- Job: lead heat from the top of a circuit board into the metal lid of an optical plug that gives off 1.5 W at most.
- Two per plug, one on each side of a lens block; 100,000 a year.
- Positions from the plug's centre line and tip: the lens block's side is at x = 4.5 and the board's edge, at its narrowest, at x = 6.8. Lips on the lid stand at y = 25.7 and 34.3.
- The gap between board and lid is 0.76 mm and varies with the castings and the board's thickness.
- It must touch both faces without bending the board, and must not short the tracks beneath it.
- Laid in by hand before the lid closes. Case temperature 0 to 70 °C.

A gap that varies calls for something soft, and bare tracks call for an insulator, so this is ceramic-filled silicone sheet. I take it 1.0 mm thick. Closed to 0.76 it is squeezed by 24%, which keeps it in touch with both faces if the gap opens a little. A 0.5 mm sheet wouldn't reach across.

The strip of board beside the lens narrows to 2.3 mm, so the pad is 2.0. Its length of 8.0 leaves 0.3 at each lip, so the closing lid doesn't pinch it.

A plain outline can be cut from sheet on a steel-rule die, which costs very little to make. The corners have a radius of 0.8 so that the knife can be bent round them in one piece.

CAD program (CadQuery, mm):

```python
"""Lid pad. The origin is the middle of its underside, which lies on the board 5.7 to either side of the plug's centre line and 30 from its tip."""

import cadquery as cq

SHEET_R = 0.8
Q_LID_PAD = (2.0, 8.0, 1.0)


def tile(width, length, thick):
    return (
        cq.Workplane("XY")
        .rect(width, length)
        .extrude(thick)
        .edges("|Z")
        .fillet(SHEET_R)
    )


result = tile(*Q_LID_PAD)
```
